- Driven wheel of a pool robot, turning at 25.5 rpm under water with sand about.
- Datum: the wheel's axis and the middle of its tread; distances run inward, toward the robot.
- Driven from inside by a 16-tooth pinion, module 2, 20°, on an axis 78 mm away; its teeth lie 9 to 17 mm in.
- Runs in a split HDPE bushing: bore 20.3 mm at its outer face, 2 mm in, narrowing 0.5° a side. That face is a flange 34 mm across, which takes the wheel's thrust. A collar of 17 mm bore, from 40.4 to 43.2 mm in, retains the wheel.
- Carries a rubbery tyre of 196.4 mm free bore, with 24 pockets 6.2 mm wide and 1.2 deep at its outer edge.
- Worst loads: 93 N at the tread's outer edge, 20.8 mm outboard; 9.5 N m of drive.
- 80,000 a year.

With a 78 mm centre distance and 16 teeth on the pinion, an internal ring needs 94 teeth: (94 − 16) × 2 / 2 = 78. Ring, rim, face and stub axle are one acetal moulding, which keeps the ring true to the axle and runs well on HDPE in water. At 9.5 N m the ring's teeth carry 101 N, before friction.

The stub is 20 mm across and hollow, so its wall is near that of the rest. The 93 N act 22.8 mm outside the bushing: 2.1 N m on about 640 mm³, or 3.3 MPa. A groove 3.4 mm wide near its end takes the bushing's 2.8 mm collar; slides form it. Under the groove the wall is only 1.3 mm.

The rim is 198.8 mm across, so the tyre is stretched by 1.2 %. Twenty-four lugs, 1.2 mm high, fill its pockets and stop it slipping. The dished face has a 3 mm wall with three raised spokes; a flute along each spoke thins it to about 1.3 mm.

CAD program (FreeCAD, mm):

```python
"""Wheel, about its axis. z = 0 is the middle of the tread and z points outward, so the brief's distances inward are -z.
WHEEL_X, STUB_END, GROOVE_X and BOSS_END are measured from the robot's middle."""

import math
import FreeCAD as App
import Part
from FreeCAD import Vector

WALL = 3
PLAY = 0.3
WHEEL_X = 190
MODULE = 2
BACKLASH = 0.5
RING_TEETH = 94
RIM_R = 99.4
RIM_HALF = 18
SPOKES, SPOKE_W, SPOKE_FLANK = 3, 44, 30
RIM_KEYS, KEY_W, KEY_FROM, KEY_HIGH = 24, 6, 15, 1.2  # lugs on the rim sit in pockets of the tyre, which can neither slip nor walk off
STUB_D = 20
STUB_END = 143.5
GROOVE_X = 146.5
GROOVE_W = 3.4
GROOVE_D = 16.4
BOSS_END = 186


def tan(degrees):
    return math.tan(math.radians(degrees))


def polar(r, degrees):
    return r * math.cos(math.radians(degrees)), r * math.sin(math.radians(degrees))


def closed(*runs):
    """A wire of the given edges and corner points, joined by straight lines."""
    ends = [(r.valueAt(r.FirstParameter), r.valueAt(r.LastParameter)) if isinstance(r, Part.Edge) else (r, r) for r in runs]
    edges = []
    for run, (_, end), (start, _) in zip(runs, ends, ends[1:] + ends[:1]):
        if isinstance(run, Part.Edge):
            edges.append(run)
        if (end - start).Length > 1e-6:
            edges.append(Part.makeLine(end, start))
    return Part.Wire(edges)


def spline(points):
    curve = Part.BSplineCurve()
    curve.interpolate(points)
    return curve.toShape()


def turned(*points):
    """A section (r, z) turned about the z axis; a list of points is a spline."""
    runs = [spline([Vector(r, 0, z) for r, z in p]) if isinstance(p, list) else Vector(p[0], 0, p[1]) for p in points]
    return Part.Face(closed(*runs)).revolve(Vector(0, 0, 0), Vector(0, 0, 1), 360)


def tooth_outline(teeth, z, root, tip, thicker):
    """Involute teeth of 20 degrees between two radii, thicker than nominal by so much on the pitch circle."""
    pitch = MODULE * teeth / 2
    base = pitch * math.cos(math.radians(20))

    def half(r):
        angle = math.acos(base / r)
        return math.degrees((math.pi * MODULE / 2 + thicker) / (2 * pitch) + tan(20) - math.radians(20) - math.tan(angle) + angle)

    radii = (root, (root + tip) / 2, tip)
    runs = []
    for k in range(teeth):
        middle = 360 * k / teeth
        rising = [Vector(*polar(r, middle - half(r)), z) for r in radii]
        falling = [Vector(*polar(r, middle + half(r)), z) for r in reversed(radii)]
        runs += [Part.Arc(*rising).toShape(), Part.Arc(*falling).toShape()]
    return closed(*runs)


def spoke_outline(z, width, fillet):
    """Spokes from the axis out to r = 100, with fillets where they meet."""
    between = 180 / SPOKES
    reach = (width / 2 + fillet) / math.sin(math.radians(between))  # from the axis to a fillet's centre
    x = reach * math.cos(math.radians(between))
    r, angle = math.hypot(x, width / 2), math.degrees(math.atan2(width / 2, x))
    corner_r, corner = math.hypot(100, width / 2), math.degrees(math.atan2(width / 2, 100))
    runs = []
    for k in range(SPOKES):
        a = 360 * k / SPOKES
        runs += [
            Vector(*polar(corner_r, a - corner), z),
            Vector(*polar(corner_r, a + corner), z),
            Part.Arc(
                Vector(*polar(r, a + angle), z),
                Vector(*polar(reach - fillet, a + between), z),
                Vector(*polar(r, a + 2 * between - angle), z),
            ).toShape(),
        ]
    return closed(*runs)


def wheel_face(depth):
    """What lies under the wheel's dished face, with its three spokes."""
    d = depth
    dish = turned((0, -3 - d), (87.5 + d, -3 - d), [(87.5 + d, 4.7 - d), (50, 8 - d), (20, 9 - d)], (0, 9 - d))
    dome = turned(
        (0, 1.5 - d),
        (88 + d, 1.5 - d),
        [(88 + d, 8.3 - d * 1.2), (55, 15 - d), (22 + d / 3, 17 - d)],
        [(20.5 + d / 3, 16.6 - d), (17, 14.2 - d), (14 - d / 3, 14.8 - d), (8, 17.6 - d), (0, 18.4 - d)],
    )
    star = Part.makeLoft([
        spoke_outline(z, SPOKE_W + 2 * (16 - z) * tan(SPOKE_FLANK) - 2.3 * d, 12 + z * tan(SPOKE_FLANK) + d)
        for z in (2 - d, 20)
    ], True, True)
    return dish.fuse(star.common(dome))


def rim_keys(r):
    """They stand at the rim's outer edge, with a ramp toward it."""
    section = [(-1, KEY_FROM), (KEY_HIGH, KEY_FROM), (KEY_HIGH, RIM_HALF - 1), (0, RIM_HALF), (-1, RIM_HALF)]
    key = Part.Face(closed(*[Vector(r + out, -KEY_W / 2, z) for out, z in section])).extrude(Vector(0, KEY_W, 0))
    return [key.rotated(Vector(0, 0, 0), Vector(0, 0, 1), 360 * k / RIM_KEYS) for k in range(RIM_KEYS)]


end, groove, boss = STUB_END - WHEEL_X, GROOVE_X - WHEEL_X, BOSS_END + 2 + PLAY - WHEEL_X
stub = lambda z: STUB_D / 2 + (z - boss) * tan(0.5)
pitch = MODULE * RING_TEETH / 2
gaps = Part.makeLoft([
    tooth_outline(RING_TEETH, z, pitch - 0.8 * MODULE + less, pitch + 1.25 * MODULE + less, BACKLASH / 2 + 2 * less)
    for z, less in ((-RIM_HALF, 0.1), (8.4, -0.15))
], True, True)
flute = Part.makeLoft([
    Part.Wire(Part.makeCircle(6, Vector(r, 0, z + 6), Vector(1, 0, 0)))
    for r, z in ((26, 17.2), (40, 15.1), (55, 13.3), (70, 11.1), (84, 9.6))
], True, False, False, 8)

wheel = wheel_face(0)
for k in range(SPOKES):
    wheel = wheel.cut(flute.rotated(Vector(0, 0, 0), Vector(0, 0, 1), 360 * k / SPOKES))
rim = turned(
    (RIM_R - 0.4, -RIM_HALF), (RIM_R, KEY_FROM), (RIM_R - 0.1, RIM_HALF - 0.5), (RIM_R - 0.7, RIM_HALF),
    (RIM_R - 2.4, RIM_HALF), (RIM_R - 2.7, 10.9), (90.3, 10.8), (84.5, 4.4), (86.8, 2.4), (89.9, 6),
    (pitch - 3, 8.4), (pitch + 4, 8.4), (pitch + 4, -RIM_HALF),
)
wheel = wheel.fuse(rim).cut(wheel_face(WALL))
hub = turned(
    (6.4, 16.8), (6.9, groove + GROOVE_W + 3), (6.9, end), (stub(end) - 0.8, end), (stub(end), end + 0.8),
    (stub(groove), groove), (GROOVE_D / 2, groove), (GROOVE_D / 2, groove + GROOVE_W),
    (stub(groove + GROOVE_W), groove + GROOVE_W), (stub(15.8), 15.8),
)
thrust_ring = turned((13.6, boss), (15.8, boss), (16, 12.5), (13.4, 12.5))
ring_gear = Part.makeCylinder(pitch + 4, RIM_HALF + 8.4, Vector(0, 0, -RIM_HALF)).cut(gaps)
wheel = wheel.multiFuse([hub, thrust_ring, ring_gear] + rim_keys(RIM_R)).removeSplitter()

result = wheel
Part.show(result)
```
